Under a drone's motor pod hangs a spray nozzle. This part holds the nozzle and feeds it. Datum: the pod cover's flat underside, distances downward.

- Cover: 5.5 mm hole for an M5 screw from inside, which reaches 7.8 mm below the datum. Two ribs, 2 mm high and 9.2 mm apart, run along the arm on both sides of the hole.
- The nozzle must not turn on the pod, or its fan would miss its direction.
- Nozzle: M10 x 1 socket, 9 mm deep, with a 1.25 mm flat gasket (9 x 4 mm) on its floor.
- Supply: a push-in elbow, M6 with 4.5 mm of thread, sealing on a flat at least 11 mm wide. It enters square to the arm, and its 13 mm thick hose end must clear the cover.
- Liquid: 0.57 L/min, up to 6 bar, none of it to reach the pod.
- 400 a year.

The elbow needs a flat to seal on and the nozzle a round thread, so the stalk is turned from hexagon bar, 20 mm across flats, in 6061-T6. The hexagon's faces are 11.5 mm wide and seat the elbow with no further milling.

At the top, two milled flats 9 mm apart and 2.5 mm long fit between the cover's ribs and stop it turning. A 12 mm round neck runs down to 17 mm, then the hexagon to 34 mm. The M6 port sits in the middle of the hexagon, 25.5 mm down, so the hose end clears the cover by 19 mm.

The M10 x 1 spigot is 8 mm long and squeezes the gasket by 0.25 mm. A 4 mm bore leads up from it only as far as the port. Between its end, 22 mm down, and the M5 screw's hole 10 mm stay solid, so no liquid reaches the pod.

The part in CadQuery (millimetres):

```python
"""Nozzle stalk."""

import math
import cadquery as cq

TAP_DRILL = {5: 4.2, 6: 5.0}
STALK_NECK_D, STALK_NECK_L, STALK_HEX, STALK_L, STALK_SPIGOT_D, STALK_SPIGOT_L = 12, 17, 20, 34, 10, 8
STALK_BORE, STALK_BORE_TO, STALK_THREAD, STALK_DRILL, STALK_RELIEF_D, STALK_RELIEF_W = 4, -22, 9.5, 12, 8.4, 2
PORT_DOWN, PORT_FLAT, PORT_THREAD, STALK_FLATS, STALK_FLAT_L = 25.5, STALK_HEX / 2, 6.5, 9, 2.5


def tapped(d, thread, drill):
    """A blind tapped hole, down from z = 0."""
    core = cq.Workplane("XY").circle(TAP_DRILL[d] / 2).extrude(-drill)
    return cq.Workplane("XY").circle(d / 2).extrude(-thread).union(core)


spigot, relief, end, corner = STALK_SPIGOT_D / 2, -STALK_L - STALK_RELIEF_W, -STALK_L - STALK_SPIGOT_L, STALK_HEX / math.sqrt(3)
neck, rim = STALK_NECK_D / 2, corner + 0.1

# spigot M10 x 1
stalk = (
    cq.Workplane("XZ")
    .polyline([
        (STALK_BORE / 2, end),
        (spigot - 0.7, end), (spigot, end + 0.7),
        (spigot, relief),
        (STALK_RELIEF_D / 2, relief),
        (STALK_RELIEF_D / 2, -STALK_L),
        (rim - 2, -STALK_L), (rim, -STALK_L + 2),
        (rim, -STALK_NECK_L - 2), (rim - 2, -STALK_NECK_L),
        (neck, -STALK_NECK_L),
        (neck, -0.3), (neck - 0.3, 0),
        (0, 0),
        (0, STALK_BORE_TO),
        (STALK_BORE / 2, STALK_BORE_TO),
    ])
    .close()
    .revolve(360, (0, 0, 0), (0, 1, 0))
)
stalk = stalk.intersect(cq.Workplane("XY").polygon(6, 2 * corner).extrude(end))
stalk = stalk.cut(tapped(5, STALK_THREAD, STALK_DRILL))

flats = (
    cq.Workplane("XY")
    .pushPoints([(0, -(STALK_FLATS + STALK_NECK_D) / 2), (0, (STALK_FLATS + STALK_NECK_D) / 2)])
    .rect(STALK_NECK_D, STALK_NECK_D)
    .extrude(-STALK_FLAT_L)
)
stalk = stalk.cut(flats)

port = (
    tapped(6, PORT_THREAD, PORT_FLAT)
    .rotate((0, 0, 0), (1, 0, 0), -90)
    .translate((0, PORT_FLAT, -PORT_DOWN))
)
stalk = stalk.cut(port)

result = stalk
```
